- Ahead of each drive wheel of a golf ball robot, a blade turns balls aside before the tyre can press them into the turf.
- Balls: 42.67 mm across, lying on grass.
- Carrier: a flat metal face, 40 mm high and 70 mm long, running outward and back at 44° to the direction of travel. Datum: its inner end, at the robot's side plate.
- Two screws in the carrier, 26 and 54 mm from the datum, 80 mm above the ground. Each passes through a washer 18 mm across and a steel sleeve 10 mm across and 9 mm long.
- Tyre: from 40 to 110 mm outboard of the side plate.
- Obstacles up to 105 mm high pass under the robot's skirt and must not break the blade.
- Needed: 600 a year, for outdoor use.

It must push a ball and yet give way to a stone or a root, so it is rubber, 10 mm thick. The outline is flat and simple, and a steel-rule die cuts it from sheet.

The lower edge runs 18 mm above the ground. That is just under the middle of a ball, at 21 mm, so the blade pushes the ball along and does not ride up on it. The blade reaches 166 mm along the carrier's line, which is 115 mm outboard and covers the tyre's outer edge at 110 mm. Its outer 96 mm stand free of the carrier and can bend.

The holes are 9.7 mm, so they grip the 10 mm sleeves. Those are 1 mm shorter than the blade is thick, which limits the squeeze under the screws to that 1 mm.

The model, in CadQuery:

```python
"""Guard blade. It turns balls out of the drive wheel's track.

x runs outward along the carrier from its inner end, y runs up from the screws, 80 mm above the ground, and z = 0 is the middle of the thickness.
"""

import cadquery as cq

BLADE_T = 10
BLADE_HOLE = 9.7
GUARD_BLADE = (6, 166)
GUARD_Z = (18, 100)
GUARD_HIGH = 40
GUARD_BOLTS = (26, 54)

bolts = [(x, 0) for x in GUARD_BOLTS]

result = (
    cq.Workplane("XY")
    .moveTo(sum(GUARD_BLADE) / 2, (GUARD_HIGH - GUARD_Z[1] + GUARD_Z[0]) / 2)
    .rect(GUARD_BLADE[1] - GUARD_BLADE[0], GUARD_Z[1] - GUARD_Z[0])
    .extrude(BLADE_T / 2, both=True)
    .edges("|Z")
    .fillet(4)
    .faces(">Z")
    .workplane(origin=(0, 0, 0))
    .pushPoints(bolts)
    .hole(BLADE_HOLE)
)
```
